A soft tail piece sits on two posts of a small aircraft and must not creep upward in flight. Your part goes on each post above it and keeps it down.

Heights are from the floor's top face. The tail's sleeve, 6.5 mm in outside diameter, ends at 20 mm. The top plate's underside is at 27 mm, where it seats on the post's end; it is solid out to 3 mm from the post's axis. The post is knurled, 3.5 mm in diameter.

The sleeve's height will vary by a few tenths of a millimetre, and the part must still press on it. It may not stop two M2 screws from pulling the plate onto the posts. It should stay put while the plate is off. Wet, sooty use; 800 a year.

A rigid spacer would either leave the tail loose or hold the plate off its posts, because the sleeve's height varies. A soft one can simply be too long. This is a length of silicone tube, cut square; a plain ring needs no mould.

The gap is 27 - 20 = 7 mm and the free length is 7.6 mm. The plate therefore squeezes it by 0.6 mm, or 8 %, which covers a few tenths of variation in the sleeve and still leaves pressure on it.

The outside diameter is 6.5 mm, the same as the sleeve below. The plate's solid part covers all but the outer 0.25 mm of the ring. The 3.4 mm bore stretches over the 3.5 mm post and grips the knurl while the plate is off.

The part in CadQuery (millimetres):

```python
"""Tail spacer. A piece of soft tube, at its free length.

z = 0 is its lower end, which rests on the sleeve 20 mm above the floor's top face.
"""

import cadquery as cq

STANDOFF_L = 27.0
STANDOFF_D = 3.5
SLEEVE_D = 6.5
SLEEVE_L = 20.0
SLEEVE_TIGHT = 0.1  # sleeves and spacers stretch over the knurl
SLEEVE_BORE = STANDOFF_D - SLEEVE_TIGHT
SPACER_SQUEEZE = 0.6  # by the top plate, so that the soft spacers hold the tail down
SPACER_L = STANDOFF_L - SLEEVE_L + SPACER_SQUEEZE

spacer = (
    cq.Workplane("XY")
    .circle(SLEEVE_D / 2)
    .circle(SLEEVE_BORE / 2)
    .extrude(SPACER_L)
)

result = spacer
```
